Earthed M12 steel rods tie the upper and lower core clamps of a 10 kV transformer together and pass as close as 16 mm to the high-voltage windings, so each rod needs insulation of its own. A rod is exposed for 790 mm between the clamps' flanges, passes through a 14 mm hole in each flange, and is pushed in lengthwise once the insulation stands in place. The part lies in oil of up to 100 °C, carries no load, and supports a gap that is tested at 28 kV AC and 75 kV impulse; eight go into each of 300 transformers a year.

Only insulation is asked for here, over a long thin rod, so the part is a plain tube of insulating paper wound on a mandrel. Winding gives a closed wall, with no slit through which a discharge could reach the steel.

The tube is 18 mm outside and 12.5 mm inside. Its 2.75 mm wall covers the earthed metal and still leaves 13 mm to the nearest winding. The bore is 0.5 mm wider than the rod, which has to slide through the whole length.

At 790 mm the tube spans the full distance between the flanges, so no bare rod faces the coils. Its outside is 4 mm wider than the flange holes: the ends land on steel all round and can't slip into a hole, which would bare the rod at the other end.

The model, in build123d:

```python
"""Rod sleeve."""

from build123d import *

STANDING = (Align.CENTER, Align.CENTER, Align.MIN)
SKID_H = 120
TRAY_T = 4
FLOOR_Z = SKID_H + TRAY_T
WINDOW_H = 710
PACKETS = [(140, 100), (130, 114), (120, 121), (110, 125), (95, 130), (80, 132), (60, 134)]  # strip width, half stack
CORE_W = PACKETS[0][0]
FOOT_T = 15
FOOT_PAD_T = 5
BUFFER_GAP = 16
FOOT_Z = FLOOR_Z + BUFFER_GAP
CORE_Z0 = FOOT_Z + FOOT_T + FOOT_PAD_T
CORE_Z1 = CORE_Z0 + WINDOW_H + 2 * CORE_W
CLAMP_H = 100
ROD_SPAN = CORE_Z1 - CORE_Z0 - 2 * CLAMP_H
outside = 18
bore = 12.5
height = ROD_SPAN

with BuildPart() as p:
    Cylinder(outside / 2, height, align=STANDING)
    Hole(bore / 2)

result = p.part
```
